Last gear of a micro servo, which turns the user's horn. Sizes are in mm; z = 0 on the gear that it rests on.

- Driven 25:8 by a pinion: module 0.35, 8 teeth, 20°, shift 0.4, tip 3.77, centres 6.0, z = -0.3 to 2.95.
- Load 0.09 N m stalled, 0.03 lasting; 700°/s.
- Turns in a 4.1 bore, z = 3.5 to 4.5, under a ceiling at z = 3.5; end play 0.25.
- Housing round the wheel: 9.88 across.
- A fixed wall hangs from the ceiling to z = 1.5, radius 2.25 to 3.05, 120° long, centred toward the pinion. It must stop the gear at ±100°.
- A 1.2 steel shaft enters from below to z = 3.0 and turns with the gear. Its 0.2 deep flat faces 90° anticlockwise from the pinion, seen from above, at mid-travel.
- Horn: 28-tooth spline, 3.9 across, z = 4.8 to 7.6; 1.7 thread-forming screw.
- -10 to 50 °C, greased; 200,000 a year.

Teeth, stop, journal and spline all carry the same torque, so I make them one piece, injection moulded in acetal for its low friction and tough teeth.

- The wheel has 25 teeth and a 3.0 face. At stall the tooth load is 0.09 N m / 4.55 mm = 20 N, and the roots bear about 40 MPa. Acetal yields at about 48 at 50 °C, so a long hot stall is the limit.
- A groove, open at the top and 2.15 deep, clears the fixed wall and cores out the thick wheel. A 40° lug left across it, opposite the pinion, meets the wall's ends: (360 - 120 - 40) / 2 = 100° each way.
- A ring at z = 3.25 takes an upward pull and leaves the 0.25 end play.
- The journal is 4.04, for 0.06 of play.
- The shaft's pocket is 1.16 with a matching flat, so the shaft is pressed in 0.04 tight. A funnel leads it in.
- The horn screw gets a 1.3 hole, 3.8 deep.

The model, in build123d:

```python
"""Output gear. Last wheel, stop lug, journal and spline in one; z = 0 under the wheel."""

from collections import namedtuple
from math import acos, cos, degrees, pi, radians, sin, tan
from build123d import *

CAP_H, MIDDLE_H, TOP_H, TOWER_H = 3.3, 9.0, 5.2, 2.8
DRAFT = 0.5
ROOF = 0.8
FLOOR_R = 0.25
LEAD_IN = 0.3
LOWER_SEAM = CAP_H
UPPER_SEAM = LOWER_SEAM + MIDDLE_H
DRAFT_SLOPE = tan(radians(DRAFT))
CENTRES = 6.0
BEARING_D = 4.1
TOWER_TOP = TOP_H + TOWER_H
THRUST_PAD_H = 0.2
WELL_DEPTH = 0.4
Mesh = namedtuple("Mesh", "module pinion wheel centres pinion_shift pinion_tip_d wheel_tip_d pinion_fillet wheel_fillet")
MESH_4 = Mesh(0.35, 8, 25, CENTRES, 0.4, 3.77, 9.6, 0.45, 0.4)  # gear 3 to the output
PRESSURE_ANGLE, TIP_CLEARANCE = 20, 0.2  # degrees; modules, as is the height of every root fillet
BACKLASH = 0.02  # on centres; the bearings' play adds to it
FACE_1 = 0.8
FACE_2 = 0.8
FACE_3 = 1.4
FACE_4 = 3.0
WHEEL_GAP, END_PLAY = 0.3, 0.25  # between wheels that overlap, and above each stack
JOURNAL_PLAY = 0.06
GEAR_1_Z = UPPER_SEAM - WELL_DEPTH + THRUST_PAD_H
GEAR_2_Z = GEAR_1_Z + FACE_1 + WHEEL_GAP
GEAR_3_Z = GEAR_2_Z + FACE_2 + WHEEL_GAP
OUTPUT_Z = GEAR_3_Z + FACE_3 + WHEEL_GAP
TOWER_CEILING_Z = UPPER_SEAM + TOWER_TOP - ROOF
SHAFT_D, SHAFT_FLAT, SHAFT_FLAT_L, SHAFT_GRIP = 1.2, 0.2, 3.0, 0.04  # sensor shaft
OVERALL_H = 23.6
SPLINE_D, SPLINE_ROOT_D, SPLINE_TEETH, SPLINE_L = 3.9, 3.7, 28, 2.8
JOURNAL_D = BEARING_D - JOURNAL_PLAY
HORN_HOLE_D, HORN_HOLE_DEPTH = 1.3, 3.8  # for a 1.7 mm thread-forming horn screw
THRUST_RING_D, GROOVE_D, OUTPUT_WEB, LUG_ANGLE = 7.6, 6.4, 1.1, 40
THRUST_RING_H = TOWER_CEILING_Z - END_PLAY - OUTPUT_Z
FUNNEL_ANGLE = 20
UP = (Align.CENTER, Align.CENTER, Align.MIN)
DOWN = (Align.CENTER, Align.CENTER, Align.MAX)


def one_flat(diameter, depth, z=0.0):
    """A circle with one flat of that depth, which faces +X."""
    with BuildSketch(Plane.XY.offset(z)) as plan:
        Circle(diameter / 2)
        with Locations((diameter - depth, 0)):
            Rectangle(diameter, diameter, mode=Mode.SUBTRACT)
    return plan.sketch


def involute(angle):
    return tan(angle) - angle


def polar(radius, angle):
    return radius * cos(radians(angle)), radius * sin(radians(angle))


def sector(inner_r, outer_r, start, end, z=0.0, y=0.0):
    with BuildSketch(Plane.XY.offset(z).shift_origin((0, y, z))) as plan:
        with BuildLine():
            Line(polar(inner_r, start), polar(outer_r, start))
            CenterArc((0, 0), outer_r, start, end - start)
            Line(polar(outer_r, end), polar(inner_r, end))
            CenterArc((0, 0), inner_r, start, end - start)
        make_face()
    return plan.sketch


def gear_outline(module, teeth, shift, tip_d, root_d, root_fillet, backlash, first_tooth):
    """Involute spur teeth with fully rounded roots; one tooth points along first_tooth."""
    alpha, pitch = radians(PRESSURE_ANGLE), 360 / teeth
    pitch_r = module * teeth / 2
    base_r, tip_r, foot_r = pitch_r * cos(alpha), tip_d / 2, root_d / 2 + root_fillet * module
    thickness = module * (pi / 2 + 2 * shift * tan(alpha)) - backlash

    def half_angle(r):
        return degrees(thickness / (2 * pitch_r) + involute(alpha) - involute(acos(min(base_r / r, 1))))

    radii = [foot_r + (tip_r - foot_r) * k / 7 for k in range(8)]
    with BuildSketch() as plan:
        with BuildLine():
            for middle in (first_tooth + k * pitch for k in range(teeth)):
                rising = [polar(r, middle - half_angle(r)) for r in radii]
                falling = [polar(r, middle + half_angle(r)) for r in reversed(radii)]
                Spline(rising)
                ThreePointArc(rising[-1], polar(tip_r, middle), falling[0])
                Spline(falling)
                ThreePointArc(falling[-1], polar(root_d / 2, middle + pitch / 2), polar(foot_r, middle + pitch - half_angle(foot_r)))
        make_face()
    return plan.sketch


def root_d(mesh, mate_tip_d):
    return 2 * (mesh.centres - TIP_CLEARANCE * mesh.module) - mate_tip_d


def wheel_outline(mesh, toward):
    """A mesh's wheel, with a gap toward its pinion; it takes the shift that the centres leave, and the backlash comes off its teeth."""
    alpha, teeth = radians(PRESSURE_ANGLE), mesh.pinion + mesh.wheel
    working = acos(mesh.module * teeth * cos(alpha) / (2 * mesh.centres))
    shift = teeth * (involute(working) - involute(alpha)) / (2 * tan(alpha)) - mesh.pinion_shift
    return gear_outline(mesh.module, mesh.wheel, shift, mesh.wheel_tip_d, root_d(mesh, mesh.pinion_tip_d), mesh.wheel_fillet, BACKLASH, toward + 180 / mesh.wheel)


def level_face(part, z):
    """The largest level face at that height."""
    return part.faces().filter_by(Plane.XY).filter_by_position(Axis.Z, z - 1e-4, z + 1e-4).sort_by(SortBy.AREA)[-1]


def drafted(plan, height, angle=DRAFT, end_r=0):
    """A level sketch extruded up (down, for a negative height); it narrows as it goes, and end_r rounds its far end."""
    way, z = Vector(0, 0, 1 if height > 0 else -1), plan.vertices()[0].Z
    with BuildPart() as prism:
        extrude(plan, abs(height), dir=way)
        draft(prism.faces().filter_by(lambda f: abs(f.normal_at().Z) < 0.1), Plane((0, 0, z), z_dir=way), angle)
        if end_r:
            fillet(level_face(prism, z + height).edges(), end_r)
    return prism.part


def funnel(bore_d, flat, z, height):
    """The lead-in of a bore for the sensor shaft's flat, from its mouth at z."""
    return drafted(one_flat(bore_d + 2 * abs(height) * tan(radians(FUNNEL_ANGLE)), flat, z), height, FUNNEL_ANGLE)


def spline_outline(z):
    """28 rounded teeth on 3.9 mm, for micro servo horns."""
    pitch = 360 / SPLINE_TEETH
    with BuildSketch(Plane.XY.offset(z)) as plan:
        with BuildLine():
            for middle in (k * pitch for k in range(SPLINE_TEETH)):
                foot = polar(SPLINE_ROOT_D / 2, middle + 0.4 * pitch)
                ThreePointArc(polar(SPLINE_ROOT_D / 2, middle - 0.4 * pitch), polar(SPLINE_D / 2, middle), foot)
                Line(foot, polar(SPLINE_ROOT_D / 2, middle + 0.6 * pitch))
        make_face()
    return plan.sketch


height, pocket_d = OVERALL_H - OUTPUT_Z, SHAFT_D - SHAFT_GRIP
with BuildPart() as gear:
    extrude(wheel_outline(MESH_4, -90), FACE_4)
    Cylinder(THRUST_RING_D / 2, THRUST_RING_H, align=UP)
    Cylinder(JOURNAL_D / 2, height - SPLINE_L, align=UP)
    extrude(spline_outline(height - SPLINE_L), SPLINE_L, dir=(0, 0, 1))
    with Locations((0, 0, height)):
        Cone(HORN_HOLE_D / 2 - HORN_HOLE_DEPTH * DRAFT_SLOPE, HORN_HOLE_D / 2, HORN_HOLE_DEPTH, align=DOWN, mode=Mode.SUBTRACT)

    # groove that cores the wheel and takes the case's stop; what is left across it is the lug
    groove = sector(JOURNAL_D / 2, GROOVE_D / 2, 90 + LUG_ANGLE / 2, 450 - LUG_ANGLE / 2, THRUST_RING_H)
    add(drafted(groove, OUTPUT_WEB - THRUST_RING_H, end_r=FLOOR_R), mode=Mode.SUBTRACT)

    # pocket for the sensor shaft, which is pressed down to its floor
    extrude(one_flat(pocket_d, SHAFT_FLAT), SHAFT_FLAT_L, mode=Mode.SUBTRACT)
    add(funnel(pocket_d, SHAFT_FLAT, 0, LEAD_IN), mode=Mode.SUBTRACT)

result = gear.part
```
